The last intermediate gear of a micro servo drives the output wheel and sees nearly the full load. 300,000 are needed a year.

Heights in millimetres from the top of the gear below, on which it rests:

- Fixed steel pin Ø0.6, on which it turns freely.
- Driver, 3.925 away: nylon pinion, 9 teeth, module 0.2, shift +0.5, tip Ø2.37, heights −0.2 to 2.1. Reduction 30:9.
- Below that pinion, on its axis, a Ø6.58 wheel tops out at −0.2 and can rise 0.15. Don't touch it.
- Driven wheel, on the same axis as the driver: acetal, 24 teeth, module 0.25, shift −0.38, tip Ø6.4, heights 2.3 to 5.5. Reduction 24:7.
- Between driver and driven wheel: a loose washer Ø2, heights 2.1 to 2.3.
- Cover at 5.65; keep 0.15 end play.
- Pressure angle 20° throughout.
- The driven wheel takes 25 mN·m at stall. Greased.

The output load asks for a long pinion: 25 mN·m at a 3.04 radius is 8.2 N on the teeth. I run seven teeth from the wheel's top to height 5.5, the full width of the driven wheel, and leave 0.15 to the cover.

That pinion is hollow for the pin, with a rim of 0.37 over a length of 3.7. I choose nylon because I trust it to fill such a section; acetal I don't. The price is nylon on nylon at the input mesh, which turns slowly. The steel pin supports the thin rim.

The 30-tooth wheel is 1.7 wide. A small boss, 1.1 across and 0.1 high, carries it on the gear below. It lifts the wheel to 0.3 above the neighbouring 6.58 wheel and is too small to reach that wheel's teeth.

The bore has 0.03 of play. Three gate stubs are sunk 0.3 into the wheel's underside.

CAD program (build123d, mm):

```python
"""Gear 3. Z = 0 is the wheel's underside, 0.1 above the brief's datum.

Gear 1 is the gear below, on the same pin; gear 2 is the driver with its 6.58 wheel.
"""

import math
from collections import namedtuple
from build123d import *

RUNNING = 0.03
END_PLAY = 0.15  # each gear stack is drawn on its pad and can rise this far
PASSING = 2 * END_PLAY  # between wheels that pass over each other, so that half is left when one has risen
GAP = 0.05
LEAD_IN = 0.1
DECK = 8.25
Stage = namedtuple("Stage", "module pinion wheel shift pinion_tip wheel_tip centres phase", defaults=[0])
CENTRES = 3.925
STAGE_3 = Stage(0.2, 9, 30, 0.5, 2.37, 6.28, CENTRES)
STAGE_4 = Stage(0.25, 7, 24, 0.5, 2.44, 6.4, CENTRES, phase=0.5)
PRESSURE_ANGLE, SPARE_CENTRES = 20, 0.02  # the centres stand this far outside a tight mesh, which gives the backlash
TIP_CLEARANCE, ROOT_ROUND, TOOTH_LEAD_IN = 0.04, 0.5, 0.15  # the root's rounding is in modules
FACE_1, FACE_2, FACE_3, FACE_OUT = 0.8, 0.7, 1.7, 3.2  # widths of the wheels
WASHER_THICK = 0.2
THRUST_BOSS, THRUST_BOSS_HEIGHT = 1.1, 0.1  # gear 3 stands on gear 1 with it, out of reach of gear 2's teeth
GEAR_1_Z = DECK + PASSING
GEAR_2_Z = GEAR_1_Z + FACE_1 + PASSING
GEAR_3_Z = GEAR_2_Z + FACE_2 + PASSING
WASHER_Z = GEAR_3_Z + FACE_3 + PASSING
OUTPUT_Z = WASHER_Z + WASHER_THICK
GATES, GATE_CIRCLE, GATE_RECESS, GATE_DEPTH = 3, 1.9, 1.0, 0.3  # recesses under each wheel sink the stubs of its gates
PIN = 0.6
HANGING = (Align.CENTER, Align.CENTER, Align.MAX)
UPWARD = (0, 0, 1)


def level(z):
    return Plane.XY.offset(z)


def polar(radius, degrees):
    return radius * math.cos(math.radians(degrees)), radius * math.sin(math.radians(degrees))


def involute(angle):
    return math.tan(angle) - angle


def gear_outline(module, teeth, shift, tip, root, first_tooth):
    """Involute spur teeth with fully rounded roots, between two radii; first_tooth is the angle of a tooth's middle, in pitches from X."""
    pressure = math.radians(PRESSURE_ANGLE)
    base = module * teeth / 2 * math.cos(pressure)
    foot = max(base, root + ROOT_ROUND * module)

    def half_tooth(radius):
        at_pitch = (math.pi / 2 + 2 * shift * math.tan(pressure)) / teeth
        return math.degrees(at_pitch + involute(pressure) - involute(math.acos(base / radius)))

    step, flank = 360 / teeth, [foot + share * (tip - foot) for share in (0, 0.1, 0.3, 0.6, 1)]
    with BuildSketch() as gear:
        with BuildLine():
            for tooth in range(teeth):
                middle = (tooth + first_tooth) * step
                for side in (-1, 1):
                    Spline(*[polar(radius, middle + side * half_tooth(radius)) for radius in flank])
                Line(polar(tip, middle - half_tooth(tip)), polar(tip, middle + half_tooth(tip)))
                ThreePointArc(polar(foot, middle + half_tooth(foot)), polar(root, middle + step / 2), polar(foot, middle + step - half_tooth(foot)))
        make_face()
    return gear.sketch


def pinion_outline(stage):
    root = stage.centres - stage.wheel_tip / 2 - TIP_CLEARANCE
    return gear_outline(stage.module, stage.pinion, stage.shift, stage.pinion_tip / 2, root, stage.phase)


def wheel_outline(stage):
    """The wheel takes the shift that is left by the pinion at these centres."""
    pressure, teeth = math.radians(PRESSURE_ANGLE), stage.pinion + stage.wheel
    working = math.acos(stage.module * teeth / 2 * math.cos(pressure) / (stage.centres - SPARE_CENTRES))
    shift = (involute(working) - involute(pressure)) * teeth / 2 / math.tan(pressure) - stage.shift
    root = stage.centres - stage.pinion_tip / 2 - TIP_CLEARANCE
    return gear_outline(stage.module, stage.wheel, shift, stage.wheel_tip / 2, root, 0.5)


def pinion_teeth(stage, start, end):
    """A pinion whose teeth are chamfered at the end that slides into mesh."""
    rim = stage.pinion_tip / 2 + GAP
    with BuildPart() as teeth:
        extrude(level(start) * pinion_outline(stage), amount=end - start, dir=UPWARD)
        with BuildSketch(Plane.XZ):
            Polygon((rim - GAP - TOOTH_LEAD_IN, end), (rim, end - GAP - TOOTH_LEAD_IN), (rim, end), align=None)
        revolve(axis=Axis.Z, mode=Mode.SUBTRACT)
    return teeth.part


def gate_spots(face):
    """The floors of the gate recesses under a wheel of this width."""
    return [(*polar(GATE_CIRCLE, 360 * count / GATES), min(GATE_DEPTH, face / 3)) for count in range(GATES)]


def wheel(stage, face):
    with BuildPart() as disc:
        extrude(wheel_outline(stage), amount=face, dir=UPWARD)
        with Locations(*gate_spots(face)):
            Cone(GATE_RECESS / 2 + GAP, GATE_RECESS / 2, GATE_DEPTH, align=HANGING, mode=Mode.SUBTRACT)
    return disc.part


def bore(x, y, diameter, start, end):
    """A bore along Z whose mouth at start has a lead-in; it is subtracted from a piece."""
    way = math.copysign(1, end - start)
    lead = min(LEAD_IN, diameter / 12)
    with BuildPart() as tool:
        with BuildSketch(Plane(origin=(x, y, 0), x_dir=(1, 0, 0), z_dir=(0, -1, 0))):
            with BuildLine():
                Polyline((0, start), (diameter / 2 + lead, start), (diameter / 2, start + way * lead), (diameter / 2, end), (0, end), close=True)
            make_face()
        revolve(axis=Axis((x, y, 0), (0, 0, 1)))
    return tool.part


driven = STAGE_3
face = FACE_3
driving = STAGE_4
height = OUTPUT_Z + FACE_OUT - GEAR_3_Z
shaft = PIN
boss = THRUST_BOSS_HEIGHT

with BuildPart() as gear:
    add(wheel(driven, face))
    add(pinion_teeth(driving, face, height))
    if boss:
        Cone(THRUST_BOSS / 2 - GAP, THRUST_BOSS / 2, boss, align=HANGING)
    add(bore(0, 0, shaft + RUNNING, -boss, height), mode=Mode.SUBTRACT)

result = gear.part
```
